On top of a robot's elbow, an adhesive hose of 15 mm and an air tube of 8 mm need holding up as they run forward to the tool. They pass at 32 and 46 above a machined pad, the hose 6 to the right of the arm's middle and the tube 9 to the left. The pad is 24 long and 92 wide, with M6 threads 34 to either side of the middle. Both lines must be able to slide lengthwise as the arm moves; allow for a snag of 100 N along the hose. Dust, drips of adhesive; 1,500 a year.

Lines that slide lengthwise want plain holes in an upright plate: 17 for the hose and 10 for the tube, each 2 over its line. About 7 mm of metal stays between the holes and 5.5 at the nearest edge, so the upright is 40 wide, and it is 62 high.

Upright and foot are one piece of 5 mm mild steel S235, laser-cut, bent once and painted. A snag bends the upright's root with 100 × 27 = 2,700 N mm, and 2,700 / (40 × 5² / 6) gives 16 MPa. The thickness also gives the holes a broader edge for the hose to rub on. Left as the laser cuts them, the rims of both holes would be square, with no radius at all, and would chafe through a line that slides and leans on them. So the rims have a radius of 1.5 on both faces of the plate, milled in the flat blank and smoothed before painting. That leaves 2 of straight bore in each hole, and 4 of flat face both between the holes and at the nearest edge.

The screws stand 68 apart, wider than the upright. So the foot spreads to 86, and its two ears reach back beside the bend. A 5 mm slot parts each ear from the upright, so that the bend, 6.5 inside, runs free to both ends and doesn't tear the ears.

CAD program (CadQuery, mm):

```python
"""Hose support. An upright plate, bent up from its foot.

The origin lies on the pad, midway between the screws. x points ahead, y up and z to the right, so LEFT points up here.
"""

import cadquery as cq

PAD_SPAN = 68
HOSE_D = 15
HEAVY_PLATE = 5
CLEARANCE = {3: 3.4, 4: 4.5, 5: 5.5, 6: 6.6, 8: 9, 10: 11}

SUPPORT_WIDTH, SUPPORT_HEIGHT, SUPPORT_TOE, SUPPORT_BACK = 40, 62, 18, -10  # toe and back count from its screws
SUPPORT_RIM = 1.5  # radius of the rims on which the lines slide, smoothed before painting
SUPPORT_HOSE, SUPPORT_TUBE = (-6, 32), (9, 46)


def bend_radius(thickness):
    return max(4, 1.3 * thickness)


def bent_section(thickness):
    """A strip that is bent at its corner."""
    outer = bend_radius(thickness) + thickness
    return (
        cq.Workplane("XY")
        .moveTo(SUPPORT_TOE, 0)
        .lineTo(SUPPORT_BACK + outer, 0)
        .tangentArcPoint((SUPPORT_BACK, outer), relative=False)
        .lineTo(SUPPORT_BACK, SUPPORT_HEIGHT)
        .lineTo(SUPPORT_BACK + thickness, SUPPORT_HEIGHT)
        .lineTo(SUPPORT_BACK + thickness, outer)
        .tangentArcPoint((SUPPORT_BACK + outer, thickness), relative=False)
        .lineTo(SUPPORT_TOE, thickness)
        .close()
    )


def support_foot():
    """Its two ears reach back beside the bend, each behind a relief slot."""
    slot, end = SUPPORT_WIDTH / 2 + HEAVY_PLATE, PAD_SPAN / 2 + 9
    half = [(3, slot, 2), (SUPPORT_BACK + 1, slot, 3), (SUPPORT_BACK + 1, end, 5), (SUPPORT_TOE, end, 12)]
    corners = half + [(x, -z, radius) for x, z, radius in reversed(half)]
    foot = cq.Workplane("XZ").polyline([(x, z) for x, z, _ in corners]).close().extrude(-HEAVY_PLATE)
    for x, z, radius in corners:
        foot = foot.edges(cq.selectors.NearestToPointSelector((x, HEAVY_PLATE / 2, z))).fillet(radius)
    screws = (
        cq.Workplane("XZ")
        .pushPoints([(0, PAD_SPAN / 2), (0, -PAD_SPAN / 2)])
        .circle(CLEARANCE[6] / 2)
        .extrude(-HEAVY_PLATE)
    )
    return foot.cut(screws)


support = bent_section(HEAVY_PLATE).extrude(SUPPORT_WIDTH / 2, both=True).union(support_foot())

for (y, height), d in [(SUPPORT_HOSE, HOSE_D + 2), (SUPPORT_TUBE, 10)]:
    support = support.cut(
        cq.Workplane("YZ").workplane(offset=SUPPORT_BACK).center(height, -y).circle(d / 2).extrude(HEAVY_PLATE)
    )

# only the upright's holes have rims square to x
support = (
    support.edges("%CIRCLE")
    .filter(lambda edge: edge.BoundingBox().xlen < 1)
    .fillet(SUPPORT_RIM)
)

result = support
```
